Our rover digs with scoops on a toothed belt, 100 mm wide, running at 0.34 m/s round two pulleys. The straight runs need something to slide on. The same part goes above and below the ladder's frame, and the lower one should also keep falling soil off the teeth of the return run.

Lengths are from midway between the shafts, positive towards the head. The shafts are at ±342.9. The head pulley's flanges have a 51 mm radius; the foot shaft can move 4 mm inward. Cross spacers with M5 threads lie at -277.1, -12.1 and +253.9. Their faces are 39 mm from the shafts' plane, and the tips of the belt's teeth run 6 mm beyond them. A soil plough is screwed to the lower one with M5 screws at -251.1 and -216.1.

Four or five loaded scoops, about 1 kg each, ride on the upper run.

The belt's teeth rub on this part in abrasive dust, so it should be slippery, cheap to replace and softer than the belt's cords and pulleys. HDPE does that and needs no lubricant, which would hold dust. It is sawn from 6 mm strip, the thickness that fills the space between spacers and teeth.

At 104 mm it is 2 mm wider than the belt on each side, so the lower bed roofs the whole row of teeth. The length is 606 mm, which ends it 40 mm short of each shaft. At that height the head pulley's flanges reach 33 mm from their shaft, so 7 mm remains.

Five screw holes lie on the centreline, countersunk 3.9 mm deep and 13.2 mm across, which sinks the screw heads 1 mm. Countersinks 2.9 mm deep would bring the heads just flush and leave nothing for wear: as dust grinds the bed down, the teeth would meet steel. A bed is replaced before it has lost that 1 mm. Both beds get all five, though only the lower one carries the plough. That way one spare fits either place.

Round holes alone would leave the bed no room to grow. Warmed by 20 K, HDPE lengthens about 1.3 mm more than the aluminium frame over the 531 mm between the outer screws, and the bed would bow by several millimetres between the spacers. So the holes at -12.1 and +253.9 are slots along the bed, 4 mm longer than wide and countersunk over their whole length. Their screws are only lightly tightened, and thread-locker keeps them from working loose. The hole at -277.1 is round, and the 7 mm at the head pulley takes the growth.

CAD program (CadQuery, mm):

```python
"""Belt bed."""

import cadquery as cq

CLEAR = {3: 3.4, 4: 4.5, 5: 5.5, 6: 6.6, 8: 9}  # screw holes
SUNK = {5: 11.2, 6: 13.5}  # countersinks for ISO 10642
SPRING_A = 316
HEAD_A = 405
BELT_PITCH, PULLEY_TEETH, SCOOPS, SCOOP_TEETH = 12.7, 24, 11, 12
CENTRES = BELT_PITCH * (SCOOPS * SCOOP_TEETH - PULLEY_TEETH) / 2
MIDDLE_A = HEAD_A - CENTRES / 2
SPACER = 16
SPACERS_A = (-215, 50, SPRING_A)
BED_T, BED_W, BED_L = 6, 104, 606  # the belt's teeth slide on the beds, and the lower bed roofs them
BED_WEAR, BED_SLIP = 1, 4  # the screw heads lie so far under the teeth; the slots are so much longer than wide
BED_SUNK = SUNK[5] + 2 * BED_WEAR
PLOUGH_L = 86
PLOUGH_SCREWS = (-25, 10)
PLOUGH_A = SPACERS_A[0] + (SPACER + PLOUGH_L) / 2
BED_HOLES = [a - MIDDLE_A for a in (*SPACERS_A, *(PLOUGH_A + x for x in PLOUGH_SCREWS))]
BED_SLOTS = BED_HOLES[1:3]  # let the bed grow from its round hole near the foot; their screws are only lightly tightened, with thread-locker

bed = (
    cq.Workplane("XY")
    .box(BED_L, BED_W, BED_T, centered=(True, True, False))
    .faces(">Z")
    .workplane(origin=(0, 0, BED_T))
    .pushPoints([(x, 0) for x in BED_SLOTS])
    .slot2D(BED_SLIP + CLEAR[5], CLEAR[5])
    .cutThruAll()
    # Countersinks the slots, whose rims are the only ones in the top face so far
    .faces(">Z")
    .edges("not(<X or >X or <Y or >Y)")
    .chamfer((BED_SUNK - CLEAR[5]) / 2)
    .faces(">Z")
    .workplane(origin=(0, 0, BED_T))
    .pushPoints([(x, 0) for x in BED_HOLES if x not in BED_SLOTS])
    .cskHole(CLEAR[5], BED_SUNK, 90)
)

result = bed
```
